- Joins the live metalwork of an outdoor fuse cutout to its porcelain body, at both ends. Datum: the body's long axis and its middle.
- Porcelain: a 25 mm hole whose axis passes 139 mm along and 54 mm out and leans 20°, running inward toward the body's middle. Its floor is 76 mm down from that point. Round the hole, the porcelain ends 36 to 42 mm out.
- Metalwork: bears on a face 143 mm along, held by an M10 bolt parallel to the body, 74 mm out, with 13.5 kN in it.
- Upper end: 5 mm pegs, 1 mm high, enter from both faces, 12 mm either side of the bolt.
- Lower end: two hinge ribs, 26.4 mm apart, straddle the part.
- Worst load, at the lower end: 366 N along the body, 148 mm out, with 100 N toward the body, 185 mm along.
- Carries no current. Outdoors for 30 years. 40,000 a year.

One shape serves both ends, so 40,000 a year share a forging die. Drop forging S355 gives a flat tongue and a round, cranked shank in one piece. Hot-dip zinc protects it.

The shank is 16 mm across, which leaves 4.5 mm all round for cement. Two rounded grooves on each of two sides, 2 mm deep, key into it. The shank leans 20° to follow the hole, and the tongue stands square to the body.

The tongue is 8 mm thick. Below the bolted joint it is weakest at its root, 43 mm out, where it is about 20 mm wide: (366 x 105 + 100 x 46) / 210 mm³ = 205 MPa, against a yield of 355. At 6 mm thick the same load would give some 365 MPa and bend it.

Above the root it widens to 26 mm, to sit between the hinge's ribs. The 5.4 mm peg holes therefore break out at its edges, but still hold the pegs against turning. The sides have 6° of draft.

The part in CadQuery (millimetres):

```python
"""End insert. x runs along the body, from 135 mm off its middle; z runs out from the body's long axis."""

import cadquery as cq

FORGE_DRAFT = 6
BOLT_HOLE, BOLT_Z = 11, 74  # ISO 273 clearance for M10
PEG_PITCH = 24
PEG_HOLE = 5.4
END_KNEE, END_SLANT = 54, 20  # the end cavities slant away from the end faces
END_FLOOR = -76
END_ROD = 16
CEMENT_BED = 4
RIPPLE_R, RIPPLE_DEPTH, RIPPLE_PITCH, RIPPLES = 4, 2, 9, 2  # corrugations that key into the cement
TONGUE_T, TONGUE_W, TONGUE_FROM, TONGUE_TO, TONGUE_CORNER = 8, 26, 56, 92, 6
ROOT_Z, ROOT_W, END_NECK = 43, 20, 30  # the tongue's root swells into a round shank, which suits a drilled cavity

SHANK = cq.Location((TONGUE_T / 2, 0, END_KNEE), (0, 1, 0), END_SLANT)


def shank(d, start, end):
    """An insert's round end along Z, corrugated on two sides."""
    ripples = (
        cq.Workplane("XZ")
        .center(0, start + d / 2 + RIPPLE_R + RIPPLE_PITCH * (RIPPLES - 1) / 2)
        .rarray(d + 2 * (RIPPLE_R - RIPPLE_DEPTH), RIPPLE_PITCH, 2, RIPPLES)
        .circle(RIPPLE_R)
        .extrude(d, both=True)
    )
    return (
        cq.Workplane("XY", origin=(0, 0, start))
        .circle(d / 2)
        .extrude(end - start)
        .faces("<Z")
        .edges()
        .fillet(d / 2 - 1)
        .cut(ripples)
    )


def tongue():
    side = [(ROOT_W / 2, ROOT_Z - 1), (TONGUE_W / 2, TONGUE_FROM), (TONGUE_W / 2, TONGUE_TO)]
    corners = [*side, *[(-y, z) for y, z in reversed(side)]]
    return (
        cq.Sketch()
        .polygon([*corners, corners[0]])
        .vertices(">>Y[1]")
        .fillet(20)
        .reset()
        .vertices(">Y")
        .fillet(TONGUE_CORNER)
        .reset()
    )


def end_forging():
    below_root = cq.Workplane("XY", origin=(0, 0, ROOT_Z)).rect(4 * TONGUE_W, 4 * TONGUE_W).extrude(-ROOT_Z)
    forging = (
        cq.Workplane("YZ", origin=(TONGUE_T / 2, 0, 0))
        .placeSketch(tongue())
        .extrude(TONGUE_T / 2, taper=FORGE_DRAFT)
        .mirror("YZ", (TONGUE_T / 2, 0, 0), union=True)
        .cut(below_root)
    )
    rod = cq.Workplane(obj=shank(END_ROD, END_FLOOR + CEMENT_BED, -END_NECK).val().moved(SHANK))
    neck = cq.Solid.makeLoft([rod.faces(">Z").val().outerWire(), forging.faces("<Z").val().outerWire()])
    return forging.union(cq.Workplane(obj=neck)).union(rod)


holes = (
    cq.Workplane("YZ")
    .center(0, BOLT_Z)
    .circle(BOLT_HOLE / 2)
    .rarray(1, PEG_PITCH, 1, 2)
    .circle(PEG_HOLE / 2)
    .extrude(2 * TONGUE_T, both=True)
)

result = end_forging().cut(holes)
```
